- Drives two finger seats of a robot hand from one upright shaft. Datum: shaft axis, z 0 at the lower face of the gears.
- Shaft: 4 mm, ends at z 9.5, torque up to 0.89 N m at stall, both directions.
- Meshes with a seat gear (module 0.8, 44 teeth, z 0 to 5) at 24.8 centre distance, and with an idler (module 0.8, 18 teeth) at 14.4.
- Round the seat gear's axis lie a washer 37 across from z 5 to 6.5, and above it a fixed boss 41 across.
- Must come off the shaft again for service.
- 20 a year, lightly greased, indoors.

The two centre distances leave only 18 teeth of module 0.8. At stall the teeth carry 0.89 / 0.0072 = 123 N, about 105 MPa in bending if one tooth takes it all, which 303 stainless bears without hardening. It turns and hobs well and won't rust.

The teeth are 4.7 high, so they pass 0.3 under the washer, which overlaps them in plan. Torque goes through a 2 mm cross pin. Drilled through the toothed part, its hole would spoil the teeth, so a hub rises above them to the shaft's end, with the hole at z 7. The hub is 8 across: that leaves 2 mm of wall round the shaft and clears the fixed boss by 0.3. The pin sees 0.89 / 0.004 = 222 N at each side, some 70 MPa in shear, and can be driven out for service.

The part in FreeCAD (millimetres):

```python
"""Swivel pinion."""

import math
import FreeCAD as App
import Part
from FreeCAD import Vector


def polar(r, angle):
    return Vector(r * math.cos(math.radians(angle)), r * math.sin(math.radians(angle)), 0)


SWIVEL_M = 0.8
SWIVEL_TEETH = 18
BACKLASH = 0.1
CROSS_PIN_D = 2
LEAD_IN = 0.3
RING_Z = 43.5
PINION_W = 4.7
PINION_BORE = 4
PINION_HUB_D = 8
PINION_TOP = 53
PINION_PIN_Z = 50.5


def turned(profile):
    """A solid of revolution about Z from its (radius, z) corners."""
    points = [Vector(r, 0, z) for r, z in profile]
    face = Part.Face(Part.makePolygon(points + points[:1]))
    return face.revolve(Vector(0, 0, 0), Vector(0, 0, 1), 360)


def tooth_gap(module, teeth, backlash, addendum=1.15):
    """The gap between the first two teeth, of which the first stands on +X. Involute, 20 degrees."""
    pitch, pressure = module * teeth / 2, math.radians(20)
    base, root, over = pitch * math.cos(pressure), pitch - 1.25 * module, pitch + addendum * module

    def involute(a):
        return math.tan(a) - a

    def half(r):
        return math.degrees((math.pi / 2 - backlash) / teeth + involute(pressure) - involute(math.acos(min(base / r, 1))))

    def flank(r, side):
        return polar(r, 180 / teeth + side * (180 / teeth - half(r)))

    middle = (base + over) / 2
    return Part.Face(Part.Wire([
        Part.Arc(flank(root, -1), polar(root, 180 / teeth), flank(root, 1)).toShape(),
        Part.LineSegment(flank(root, 1), flank(base, 1)).toShape(),
        Part.Arc(flank(base, 1), flank(middle, 1), flank(over, 1)).toShape(),
        Part.Arc(flank(over, 1), polar(over, 180 / teeth), flank(over, -1)).toShape(),
        Part.Arc(flank(over, -1), flank(middle, -1), flank(base, -1)).toShape(),
        Part.LineSegment(flank(base, -1), flank(root, -1)).toShape(),
    ]))


def gear_blank(module, teeth, bore, z0, z1, hub):
    """Profile of a gear blank, with lead-ins at its bore and at its teeth's ends; hub: its diameter and the z at which it ends."""
    r, tip, c, edge = bore / 2, module * (teeth / 2 + 1), 0.2, 0.75 * module
    hub_r, high = hub[0] / 2, hub[1]
    return [
        (r + LEAD_IN, z0),
        (tip - edge, z0),
        (tip, z0 + edge),
        (tip, z1 - edge),
        (tip - edge, z1),
        (hub_r, z1),
        (hub_r, high - c),
        (hub_r - c, high),
        (r + LEAD_IN, high),
        (r, high - LEAD_IN),
        (r, z0 + LEAD_IN),
    ]


def gear(module, teeth, profile, z0, z1):
    gap = tooth_gap(module, teeth, BACKLASH).extrude(Vector(0, 0, z1 - z0))
    gap.translate(Vector(0, 0, z0))
    gaps = [gap.rotated(Vector(0, 0, 0), Vector(0, 0, 1), i * 360 / teeth) for i in range(teeth)]
    return turned(profile).cut(gaps)


SWIVEL_PINION_PROFILE = gear_blank(SWIVEL_M, SWIVEL_TEETH, PINION_BORE, 0, PINION_W, (PINION_HUB_D, PINION_TOP - RING_Z))

pinion = gear(SWIVEL_M, SWIVEL_TEETH, SWIVEL_PINION_PROFILE, 0, PINION_W)

# The cross pin's hole runs through both walls of the hub
pin_hole = Part.makeCylinder(
    CROSS_PIN_D / 2,
    PINION_HUB_D + 2,
    Vector(-PINION_HUB_D / 2 - 1, 0, PINION_PIN_Z - RING_Z),
    Vector(1, 0, 0),
)

result = pinion.cut(pin_hole).removeSplitter()
Part.show(result)
```
